The rear arm of our drone has a thin moulded skin round a 40 mm spar. Moulded ribs inside the skin are bonded to the spar; they centre the skin and hold it in shape, the first about 10 mm in from its open root end. That end needs a stiff metal rib in front of it, fixed to the spar, that backs its edge.

Take the spar's axis as datum. The skin's end outline passes through (±44, 44), (±69, 7), (±67.4, -41) and (±58, -82), with a flat bottom and an arched top that peaks at 52 mm. The rib should finish flush with it. Along the spar there are 11 mm between the hull's end and the skin, of which 0.5 mm stays free at the hull and 0.5 mm is for sealant at the skin. It slides onto the spar. All cables run inside the spar. Thrust stays in the spar too, so the rib sees only handling loads. It stays visible, outdoors. One per aircraft, 100 a year.

Outline and thickness follow from the neighbours: 138 x 134 mm and 10 mm thick. The rib's lower side corners lie at (±67.4, -41), since the skin narrows downward: with upright sides they would lie at (±69, -41) and stand 1.6 mm proud of the skin on each side. This leaves about 15 mm of metal outside the slots described below. What I can choose is the material, the fit and how much metal to leave.

6061 plate cut by laser gives the whole shape in one flat cut, with no tool for 100 pieces. It is tumbled bright, since its edge shows. The bore is 40.4 mm; the 0.4 mm over the spar takes adhesive and the tolerance of a cut hole.

A full plate would be heavier than the job needs, and no cable has to pass. I cut two upright slots of 22 x 40 mm beside the spar and a 44 x 42 mm window below it, which save about 90 g and leave some 315. About 11 mm of metal stays between bore and slots, and 15 mm outside the slots, so the rim still backs the skin's edge when someone grabs the arm; the skin's own ribs keep its shape.

CAD program (build123d, mm):

```python
"""Rear band."""

from build123d import *

ARM_Z = 608  # plane of spars, tubes and pod centres
FORK = 535  # centre to the fork of an arm
WIDE_BOND = 0.4
ROOT = 323
BAND_T = 10
ARM_START = ROOT + BAND_T
REAR_ARM = [
    (ARM_START - 1, 660, 44, 652, 69, 7, 41, 58, 526),
    (425, 644, 35, 639, 58, 7, 30, 48, 539),
    (495, 637, 28, 632, 45, 6, 22, 36, 555),
    (FORK, 633, 14, 629, 25, 5, 6, 14, 586),
]
TUBE_D = 40
SKIN_LEAN = 1.6  # the skin's lower side corners lie this far further in than its upper ones


def both_sides(half):
    return [*half, *[(-x, y) for x, y in reversed(half)]]


rows = REAR_ARM

_, crown, x, z, width, above, below, foot, bottom = rows[0]
corners = [Vector(u, v - ARM_Z) for u, v in both_sides([(x, z), (width, ARM_Z + above), (width - SKIN_LEAN, ARM_Z - below), (foot, bottom)])]
with BuildPart() as rib:
    with BuildSketch():
        with BuildLine():
            ThreePointArc(corners[-1], (0, crown - ARM_Z), corners[0])
            Polyline(*corners)
        make_face()
        Circle((TUBE_D + WIDE_BOND) / 2, mode=Mode.SUBTRACT)
        with Locations((42, -14), (-42, -14)):  # lightening holes
            SlotOverall(40, 22, rotation=90, mode=Mode.SUBTRACT)
        with Locations((0, (bottom - ARM_Z - TUBE_D / 2) / 2)):
            RectangleRounded(44, ARM_Z - TUBE_D / 2 - bottom - 20, 6, mode=Mode.SUBTRACT)
    extrude(amount=BAND_T, dir=(0, 0, 1))

result = rib.part
```
